A tilted spindle drive on a scanner's turntable needs a cover against plaster dust and fingers. This is its top and two sides; flat end walls close it, and a motor box's sheet-steel cover joins it at y 73 to form one hood.

Datum: x from the table axis toward the camera, z from the chamber floor.

- Base plate: top at z 14. The hood is lowered straight down and must stand on it.
- Bearing block: front y −36.5, left face x −98.5, top face falling at 40° toward +x and ending 38 mm down from the spindle.
- Spindle: square to that face, through x −49, y 0, z 56. Its bearing cap, 66 mm across and 7 high, shows through.
- M3 threads: in the slope, 30 mm up from the spindle at y 26, and 8 mm down at y 39; in the left face at y −6 and 40, z 22.
- The turning platter, 90 mm across, is 8 mm above the slope. It goes on after the hood.
- The motor box is 88 mm high over the floor.
- 60 a year.

One strip of 1.5 mm steel with three bends makes left side, top, slope and right edge. It is laser-cut flat, holes included, and then bent. Steel suits welding to the motor box's cover; coating follows after that.

The slope runs 0.5 mm above the block's face. That leaves 8 − 0.5 − 1.5 = 6 mm under the platter. The top is at z 88, level with the motor box.

If the slope lay directly on the block, it and the lower edges would touch down together, with nothing left for bending errors and paint, and the hood could hang on the block instead of standing on the base plate. The 0.5 mm, measured square to the face, is there for them. The front end wall fits under the slope, so its sloping edge has to rise by the same 0.5 mm; that is asked of its designer. The slope's two screws, at y 26 and 39, draw it down only on their side of the spindle. Toward the front a gap of up to 0.5 mm stays between slope and block, and dust could get in there from the cap's hole, so it needs foam.

The cap's hole needs thought, because the hood comes down vertically over a tilted cap. On the way the cap shifts (7 − 0.5) × tan 40° = 5.5 mm along the slope. So the hole is 68 mm wide but 74 mm long, drawn out downhill: 1 mm of play above the cap, 7 mm below.

The hole's lower end is 33 + 7 = 40 mm from the spindle, but the block's face ends at 38 mm. Left open, that would be a slit 2 mm wide and 23 mm long, through which plaster dust gets into the hood. So a strip of soft foam, 5 mm thick, is stuck along the whole of the block's lower end, 1 mm proud of its face, before the hood goes on. Soft foam tape, 3 mm wide and 1 mm thick, goes on the face along its other three edges and closes the gap under the raised slope. The hood is pressed down onto the base plate while its screws are tightened.

The M3 screws get 4 mm holes, so that the hood settles on the base plate before they are tightened and doesn't hang on them.

CAD program (build123d, mm):

```python
"""Wedge roof."""

from math import radians, tan
from build123d import *

NX = (-1, 0, 0)
PY = (0, 1, 0)
PZ = (0, 0, 1)
HANGS = (Align.CENTER, Align.CENTER, Align.MAX)


def tand(angle):
    return tan(radians(angle))


def facing(way, x, y, z):
    """A place on a face whose outward normal is way."""
    return Location(Plane((x, y, z), z_dir=way))


DISC_T = 8
DISC_GAP = 2
DISC_Z = DISC_GAP + DISC_T
PLATE_T = 4
PLATE_Z = DISC_Z + PLATE_T
HOLDER_AT, HOLDER_TILT = (-48, 57), 40
HOOD_T, HOOD_R, HOOD_LEFT, HOOD_TOP = 1.5, 1.5, -100, 88
WEDGE_RIGHT, WEDGE_FRONT, WEDGE_REAR = -10, -38, 73
HOOD_HOLE, HOOD_SLOT, HOOD_SCREW_HOLE, HOOD_SCREWS = 68, 6, 4, [(-30, 26), (8, 39)]  # the hole is drawn out down the slope, to pass the bearing cap
HOOD_SIDE_SCREWS = [facing(NX, HOOD_LEFT, y, 22) for y in (-6, 40)]
HOLDER_ON_TABLE = Location((HOLDER_AT[0], 0, HOLDER_AT[1]), (0, HOLDER_TILT, 0))
HOOD_GAP = 0.5  # between slope and bearing block, so that the hood stands on the base plate
HOOD_SLOPE = HOLDER_ON_TABLE * Pos(0, 0, HOOD_GAP)  # on the slope's outer face


def drilled(d, depth):
    Cylinder(d / 2, depth, align=HANGS, mode=Mode.SUBTRACT)


def slot(length, wide, depth, place, lead_in=0):
    """A slot along the x of its place, cut to the given depth."""
    with BuildSketch(Plane(place)) as plan:
        SlotOverall(length, wide)
    extrude(plan.sketch, -depth, mode=Mode.SUBTRACT)
    if lead_in:
        with BuildSketch(Plane(place)) as mouth:
            SlotOverall(length + 2 * lead_in, wide + 2 * lead_in)
        extrude(mouth.sketch, -lead_in, taper=45, mode=Mode.SUBTRACT)


def folded(points, thickness, radius, plane):
    """The section of a bent strip. points: one of its sides, with sharp corners and the metal on the right."""
    other = inset(points, thickness)
    legs = [Vector(b) - Vector(a) for a, b in zip(points, points[1:])]
    to_left = [a.cross(b).Z > 0 for a, b in zip(legs, legs[1:])]
    with BuildSketch(plane) as sketch:
        with BuildLine():
            FilletPolyline(*points, radius=[radius + thickness * (not left) for left in to_left])
            FilletPolyline(*other, radius=[radius + thickness * left for left in to_left])
            Line(points[0], other[0])
            Line(points[-1], other[-1])
        make_face()
    return sketch.sketch


def inset(points, by):
    """The open polyline that runs to the right of this one."""
    points = [Vector(p) for p in points]
    normals = [(b - a).normalized().cross(Vector(PZ)) for a, b in zip(points, points[1:])]
    moves = [normals[0], *((m + n) / (1 + m.dot(n)) for m, n in zip(normals, normals[1:])), normals[-1]]
    return [((p + m * by).X, (p + m * by).Y) for p, m in zip(points, moves)]


def roof_points(ridge, slope, right):
    return [(HOOD_LEFT, PLATE_Z), (HOOD_LEFT, HOOD_TOP), (ridge, HOOD_TOP), (right, HOOD_TOP - (right - ridge) * tand(slope)), (right, PLATE_Z)]


WEDGE_ROOF = roof_points(HOOD_SLOPE.position.X - (HOOD_TOP - HOOD_SLOPE.position.Z) / tand(HOLDER_TILT), HOLDER_TILT, WEDGE_RIGHT)

with BuildPart() as roof:
    extrude(folded(WEDGE_ROOF, HOOD_T, HOOD_R, Plane.XZ.offset(-WEDGE_FRONT)), WEDGE_REAR - WEDGE_FRONT, dir=PY)
    slot(HOOD_HOLE + HOOD_SLOT, HOOD_HOLE, HOOD_T, HOOD_SLOPE * Pos(HOOD_SLOT / 2, 0))  # foam on the block's lower end closes its last 2 mm
    with Locations([HOOD_SLOPE * Pos(x, y) for x, y in HOOD_SCREWS]):  # wide, so that the hood slides down until it stands on the plate
        drilled(HOOD_SCREW_HOLE, HOOD_T)
    with Locations(HOOD_SIDE_SCREWS):
        drilled(HOOD_SCREW_HOLE, HOOD_T)

result = roof.part
```
